When power fails, a fitter turns the valve with a 7 mm spanner from outside the actuator. This shaft links the spanner to a gear shaft inside. It lives in the cover, which is lifted off for service.

Heights from the foot of the gear shaft's drive hexagon: the hexagon is 5 mm across flats, 7 mm tall, with a tapered tip. In the cover, a bush with an 8 mm bore runs from 56.5 to 64.5 mm, with an O-ring above it to 66.3 mm. The cover ends at 68 mm; a 0.5 mm washer lies on it. A spring, 8.8 mm inside and 10.6 mm outside, 13 mm long when fitted, presses the shaft down from the bush.

The cover must seat even if the hexagons do not line up, which needs 5 mm of lift. Torque is up to 4 Nm. The top stands in the weather. 4,000 a year.

The top is outdoors and the rest is turned, so I use 303 stainless.

The lower part is 11 mm across, thick enough for a broached 5.1 mm hexagon socket, 7.5 mm deep, with a round hole beyond it for chips. Its mouth is countersunk to 8 mm, so it centres itself on the gear shaft's tapered tip. If the flats do not match, the shaft rides up against its spring and drops in when either one turns.

The 11 mm part ends at 43.5 mm, as the spring's seat. An 8.6 mm length guides the spring and ends 5.5 mm below the bush, which sets the lift. Above that the shaft is 7.96 mm for bush and seal.

A circlip groove just above the washer keeps the shaft in the cover. The spanner's hexagon is the last 5 mm, from 70.5 to 75.5 mm.

CAD program (CadQuery, mm):

```python
"""Manual shaft. It stays in the cover. If its socket lands out of phase it rides up against its spring, and drops in when the gear shaft turns.

The foot of the gear shaft's drive hexagon, the brief's zero, is at z = 55.5 here."""

from math import cos, radians, tan
import cadquery as cq

RUN = 0.04
STUB_BOSS_Z = 112
STUB_BOSS_TOP = 123.5
STUB_D = 8
STUB_AF = 7
STUB_TOP = 131
DRIVE_AF = 5
DRIVE_Z = (55.5, 62.5)
SPRINGS = {"release": (1.4, 16.5, 3, 24.5, 15.3), "idler": (0.7, 9.8, 2.5, 14, 8.4),
           "manual": (0.9, 10.6, 4, 21.5, 13)}  # wire, outside, active coils, free and fitted length
SINK_D = 8
STUB_LIFT = 5.5
CLIP_Z = STUB_BOSS_TOP + 0.5
STUB_SPRING_Z = STUB_BOSS_Z - SPRINGS["manual"][4]


def level(z):
    return cq.Workplane("XY", origin=(0, 0, z))


def spin(points):
    """Revolves an outline of (r, z) about the upright axis."""
    return cq.Workplane("XZ").polyline(points).close().revolve(360, (0, 0), (0, 1))


def hexagon(af, z0, z1):
    return level(z0).polygon(6, af / cos(radians(30))).extrude(z1 - z0)


def groove(d, z0, z1):
    return level(z0).circle(d).circle(d / 2).extrude(z1 - z0)


def blind(d, depth, z):
    """A hole upward from the face z that ends in a drill's point."""
    return spin([(0, z), (d / 2, z), (d / 2, z + depth), (0, z + depth + d / 2 * tan(radians(20)))])


STUB_HEX_Z = CLIP_Z + 2
MANUAL_GROOVE = (7.6, CLIP_Z, CLIP_Z + 0.9)

shaft = (
    level(DRIVE_Z[0])
    .circle(11 / 2).extrude(STUB_SPRING_Z - DRIVE_Z[0])
    .faces(">Z").workplane()
    .circle((STUB_D + 0.6) / 2).extrude(STUB_BOSS_Z - STUB_LIFT - STUB_SPRING_Z)
    .faces(">Z").workplane()
    .circle((STUB_D - RUN) / 2).extrude(STUB_TOP - (STUB_BOSS_Z - STUB_LIFT))
    .faces("<Z or >Z").edges().chamfer(0.4)
)

# Clip groove and the hexagon on the stub
shaft = shaft.cut(groove(*MANUAL_GROOVE))
waste = level(STUB_HEX_Z).circle(STUB_D).extrude(STUB_TOP - STUB_HEX_Z)
shaft = shaft.cut(waste.cut(hexagon(STUB_AF, STUB_HEX_Z, STUB_TOP)))

# Drive socket, its drilled hole and its countersink
shaft = (
    shaft
    .cut(hexagon(DRIVE_AF + 0.1, DRIVE_Z[0], DRIVE_Z[1] + 0.5))
    .cut(blind(DRIVE_AF + 0.1, DRIVE_Z[1] - DRIVE_Z[0] + 3, DRIVE_Z[0]))
    .cut(spin([(0, DRIVE_Z[0]), (SINK_D / 2, DRIVE_Z[0]), (0, DRIVE_Z[0] + SINK_D / 2)]))
)

result = shaft
```
